On a diesel generator set, a sheet-steel box hangs round the lower part of the engine's crank pulley. The box is open toward the engine. Design the piece that closes it there, so that nobody reaches the pulley when a door is open.

- The box's open edge is 204 mm wide, centred on the crank axis. It runs from 90 mm below the axis to 33.5 mm above it, and its top is open. Its walls are 1.5 mm steel.
- The pulley, 144 mm across, turns at 1,500 rpm. Its face lies 6 mm inside the open edge.
- A 76 mm hub on the same axis passes through the closed side and turns with the pulley.
- Box and closing piece are joined first, then raised together from below with the hub already in place.
- The engine's front face is 28 mm from the open edge.
- The guard is carried on the engine's own feet and moves with it.
- Warm, sometimes damp engine bay.
- 1,500 a year.

The hub is already there when the guard comes up from below, so a round hole won't do. I cut a notch that is open at the top: 84 mm wide, with a half-round floor about the crank axis. That leaves 4 mm round the lower half of the 76 mm hub.

The straight sides have a price. Beside the hub's upper half the gap widens, to 24 mm at the plate's top edge. A fingertip could get in there, with the pulley turning 6 mm behind, so the notch alone would miss the brief's aim. A one-piece plate that followed the upper half would not pass over the hub. So the gap is closed by two 2 mm cover plates, one each side of the hub, bolted to the plate's engine side once the box is up. They are pieces of their own, which I ask of the box's designer. Each reaches from 40 mm below the axis to the plate's top edge, and outward to 98 mm from the axis. Its inner edge follows the hub's upper half at 42 mm radius and runs straight down from axis level. That brings the gap back to 4 mm, too narrow for a fingertip. The engine must not run without both covers.

Each cover has two M6 x 12 bolts, and the plate has four 8.75 mm holes for their clinch nuts, which are pressed in from the pulley's side before welding. They lie 86 mm to the side of the axis, outside the pulley's 72 mm radius. They are also 10 and 30 mm below the axis, because higher up the belt slants out past the pulley on one side, and the bolts' ends would stand only 4 mm from it.

The rest is blind. The pulley runs only 6 mm behind the plate, too near for ventilation slots.

The outline is the box's own, 204 x 123.5 mm, so the plate butts against the edges of both sides and the floor and is welded there. Those three walls hold it, and it needs no folds of its own. It is laser-cut from 2 mm DC01, which welds readily to the box, and both are painted against the damp.

The model, in CadQuery:

```python
"""Pulley guard back.

x runs from the engine into the box, z upward. The crank axis lies at y = 0, z = 435, and the box's open edge at x = 1278.
"""

import cadquery as cq

SHEET = 1.5
AXIS_Z = 435
CORE_Z = (470, 930)
GUARD_BACK_X = 1276
GUARD_BACK = 2
GUARD_FLOOR_Z = CORE_Z[0] - SHEET
GUARD_PLAY = 4
HUB_R = (38, 28, 30)
PULLEY_GUARD_HALF = 102
PULLEY_GUARD_Z = 345
COVER_NUT_Y = 86  # two bolted covers close the notch beside the hub's upper half
COVER_NUT_Z = (-30, -10)  # from the crank axis, clear of the belt
COVER_NUT_HOLE = 8.75  # for an M6 clinch nut


def across(x):
    """The sketch plane (y, z) at x; it extrudes toward +x."""
    return cq.Workplane("YZ", origin=(x, 0, 0))


slot_d = 2 * (HUB_R[0] + GUARD_PLAY)
slot = (
    across(GUARD_BACK_X)
    .center(0, GUARD_FLOOR_Z)
    .slot2D(2 * (GUARD_FLOOR_Z - AXIS_Z) + slot_d, slot_d, 90)
    .extrude(GUARD_BACK)
)

nut_holes = (
    across(GUARD_BACK_X)
    .pushPoints([(y, AXIS_Z + z) for y in (-COVER_NUT_Y, COVER_NUT_Y) for z in COVER_NUT_Z])
    .circle(COVER_NUT_HOLE / 2)
    .extrude(GUARD_BACK)
)

back = (
    across(GUARD_BACK_X)
    .center(0, (PULLEY_GUARD_Z + GUARD_FLOOR_Z) / 2)
    .rect(2 * PULLEY_GUARD_HALF, GUARD_FLOOR_Z - PULLEY_GUARD_Z)
    .extrude(GUARD_BACK)
    .cut(slot)
    .cut(nut_holes)
)

result = back
```
